A satellite antenna has to stand level on a drone's frame, whose top slopes there. Design what goes between.

- Datum: midway between two M4 threads in the frame's top, 67 mm apart along the slope. The surface falls 6° toward the rear. Between the threads is an open pocket, from which the antenna's lead comes up.
- The antenna is 46 mm across its flat base and weighs 55 g. It has a central M12 x 1 stud, 13 mm long, with the lead through it, and a nut 16 mm across flats and 4 mm thick.
- The antenna and its nut are fitted first, then the whole is screwed to the frame from above.
- Load: only the antenna's weight, with vibration and wind.
- Rain, spray and sun.
- 300 a year.

The load is tiny, and the part's whole job is its 6° wedge. At 300 a year it is printed in PA12 powder, where a tilted seat over a flat base costs no tooling.

A plate 4 mm thick, 52 x 86 mm, lies on the frame, with two 4.5 mm holes 67 mm apart. From it rises a round pedestal that narrows to 46 mm, the antenna's own base, and leans 6° against the slope. Its top is about 14 mm above the frame.

The stud passes a 12.3 mm hole through 5 mm of material. The nut adds 4 mm, so the 13 mm stud comes through fully. Below is a 30 mm recess, wide enough for a socket on the 16 mm nut. It opens onto the pocket, so the lead drops straight in.

The model, in build123d:

```python
"""Antenna foot."""

import math
from collections import namedtuple
from functools import cache
from build123d import *

FRONT = -1
REAR = 1
LEFT = 1
X, Y, Z = Vector(1, 0, 0), Vector(0, 1, 0), Vector(0, 0, 1)
CUT = Mode.SUBTRACT
ROOT = {FRONT: (232, -325, 604), REAR: (209, 325, 721)}
ROOT_TILT = {FRONT: 0, REAR: -6}  # the rear arms rise as they fold, and pass over the front ones
CORNER_HALF = 35
LEG_BOLT_R = 16
TONGUE = 14
TONGUE_LENGTH = 46
CROSS_TAB = (54, 13)
BEAM_X = 161
BEAM_WIDE = 25.4
BEAM_Z = 659
BEAM_SLOPE = 11.2
SKID_X = 244
LEG_D = 28.575
HOOP_LEAN = 7
HOOP_Y, LEG_RAKE = {FRONT: -399, REAR: 487}, {FRONT: 10.4, REAR: 16.8}
YOKE_SOLE = 2.5
SKID_TOP = YOKE_SOLE + LEG_D
PITCH = {2: 0.4, 2.5: 0.45, 3: 0.5, 4: 0.7, 5: 0.8, 6: 1, 8: 1.25, 10: 1.5}
CLEAR = {2: 2.4, 3: 3.4, 4: 4.5, 5: 5.5, 6: 6.6, 8: 8.2}


def sin(angle):
    return math.sin(math.radians(angle))


def cos(angle):
    return math.cos(math.radians(angle))


def tan(angle):
    return math.tan(math.radians(angle))


def polar(radius, angle):
    return radius * cos(angle), radius * sin(angle)


def facing(origin, z, x=None):
    return Plane(origin=origin, x_dir=x, z_dir=z).location


def spot(frame, point):
    return (frame * Pos(Vector(point))).position


def way(frame, direction):
    return spot(frame, direction) - frame.position


def outline(corners):
    """A sketch through corners (u, v) or (u, v, radius)."""
    twice_area = sum(a[0] * b[1] - a[1] * b[0] for a, b in zip(corners, [*corners[1:], corners[0]]))
    corners = corners if twice_area > 0 else corners[::-1]
    with BuildSketch(mode=Mode.PRIVATE) as sketch:
        Polygon(*(corner[:2] for corner in corners), align=None)
        for u, v, *radius in corners:
            if radius:
                fillet(sketch.vertices().sort_by_distance((u, v, 0))[0], radius[0])
    return sketch.sketch


def prism(axis, corners, start, end, mode=Mode.ADD):
    """Extrudes an outline along "x" (corners are y, z), "y" (x, z) or "z" (x, y)."""
    sketch = outline(corners) if isinstance(corners, list) else corners
    plane, along = {"x": (Plane.YZ, X), "y": (Plane.XZ, Y), "z": (Plane.XY, Z)}[axis]
    extrude(Pos(along * start) * plane.location * sketch, amount=abs(end - start), dir=along * math.copysign(1, end - start), mode=mode)


def block(xs, ys, zs, mode=Mode.ADD):
    with Locations(tuple(sum(span) / 2 for span in (xs, ys, zs))):
        Box(*(abs(span[1] - span[0]) for span in (xs, ys, zs)), mode=mode)


def rod(start, along, d, length, mode=Mode.ADD, end_d=None):
    """A cylinder, or with end_d a cone."""
    with Locations(facing(start, along)):
        foot = (Align.CENTER, Align.CENTER, Align.MIN)
        Cone(d / 2, end_d / 2, length, align=foot, mode=mode) if end_d else Cylinder(d / 2, length, align=foot, mode=mode)


Hole = namedtuple("Hole", "kind at along d depth pitch")


def tap(at, along, d, depth, through=False, pitch=None):
    pitch = pitch or PITCH[d]
    return Hole("tap", Vector(at), Vector(along).normalized(), d, depth + 2.2 * pitch * through, pitch)


def moved(frame, holes):
    return [h._replace(at=spot(frame, h.at), along=way(frame, h.along)) for h in holes]


def mirrored(plane, holes):
    flip = lambda v: v - plane.z_dir * 2 * v.dot(plane.z_dir)
    return [h._replace(at=flip(h.at), along=flip(h.along)) for h in holes]


def hand_of(side, end):
    return -side * end


def corner_frame(side, end):
    """At the fold, square to the aircraft, with Y toward the side beam."""
    x, y, z = ROOT[end]
    return Pos(side * x, y, z) * Rot(ROOT_TILT[end], 0, 0) * Rot(0, 0, 90 + 90 * end)


def hoop_frame(side):
    return Pos(side * SKID_X, 0, SKID_TOP - LEG_D / 2) * Rot(0, -side * HOOP_LEAN, 0)


def leg_frame(side, end, z=None):
    """On the leg, with Z up it: at the height z, or where it meets its corner."""
    foot = hoop_frame(side) * Pos(0, HOOP_Y[end], 0) * Rot(end * LEG_RAKE[end], 0, 0)
    level = corner_frame(side, end) * Pos(0, 0, -CORNER_HALF) if z is None else Pos(0, 0, z)
    return foot * Pos(0, 0, (level.position - foot.position).dot(way(level, Z)) / way(foot, Z).dot(way(level, Z)))


Corner = namedtuple("Corner", "leg beam inner face back leg_taps beam_taps cross_taps top_taps")


@cache
def corner_plan(end):
    """Where things meet a corner of hand 1, in its corner frame."""
    leg = spot(corner_frame(-end, end).inverse(), leg_frame(-end, end).position)
    beam = BEAM_X - ROOT[end][0]
    inner, face, back = min(round(leg.X) - 30, beam - TONGUE - 14 * (end > 0)), round(leg.Y) + 36, round(leg.Y) - 30
    slope = BEAM_SLOPE * -end + ROOT_TILT[end]
    middle = spot(corner_frame(-end, end).inverse(), spot(beam_frame(-end), (0, end * 240, 0)))
    rise = lambda y: round(middle.Z + (y - middle.Y) * tan(slope))
    thick = beam - inner if end == FRONT else TONGUE
    beam_taps = [tap((beam, y, level * 11 + max(min(rise(y), 15), -15)), -X, 8, thick, through=True) for y in (face + 14, face + TONGUE_LENGTH - 9) for level in (1, -1)]
    cross_taps = [tap((x, back, level * 19), Y, 8, CROSS_TAB[1], through=True) for x in (inner - 14, inner - 44) for level in (1, -1)]
    leg_taps = [tap(leg + Vector(*polar(LEG_BOLT_R, 270 + 120 * k), 0), -Z, 6, 14) for k in range(3)]
    top_taps = [tap((beam - TONGUE / 2, face + 2, CORNER_HALF), -Z, 4, 9), tap((beam - TONGUE / 2, back + 1, CORNER_HALF), -Z, 4, 9)] if end == REAR else []
    return Corner(leg, beam, inner, face, back, leg_taps, beam_taps, cross_taps, top_taps)


def corner_holes(side, end, holes):
    """Holes of a corner's plan, in the aircraft."""
    return moved(corner_frame(side, end), holes if hand_of(side, end) > 0 else mirrored(Plane.YZ, holes))


def beam_frame(side):
    return Pos(side * (BEAM_X + BEAM_WIDE / 2), 0, BEAM_Z) * Rot(BEAM_SLOPE, 0, 0)


def rtk_frame(side):
    """On a rear corner, between its two top screws."""
    first, second = corner_holes(side, REAR, corner_plan(REAR).top_taps)
    return Pos((first.at + second.at) / 2) * Rot(ROOT_TILT[REAR], 0, 0)


def rtk_screws():
    return moved(rtk_frame(LEFT).inverse(), corner_holes(LEFT, REAR, corner_plan(REAR).top_taps))


RTK_SEAT = Rot(-ROOT_TILT[REAR], 0, 0) * Pos(0, 0, 14)


@cache
def make_antenna_foot():
    with BuildPart() as foot:
        prism("z", [(-26, -30, 8), (-7, -43, 4), (7, -43, 4), (26, -30, 8), (26, 30, 8), (7, 43, 4), (-7, 43, 4), (-26, 30, 8)], 0, 4)
        rod(spot(RTK_SEAT, Z * -13), way(RTK_SEAT, Z), 50, 13, end_d=46)
        block((-40, 40), (-50, 50), (-10, 0), CUT)
        rod(spot(RTK_SEAT, Z * -20), way(RTK_SEAT, Z), 12.3, 21, CUT)
        rod(spot(RTK_SEAT, Z * -20), way(RTK_SEAT, Z), 30, 15, CUT)
        for h in rtk_screws():
            rod(h.at, Z, CLEAR[4], 4, CUT)
    return foot.part


result = make_antenna_foot()
```
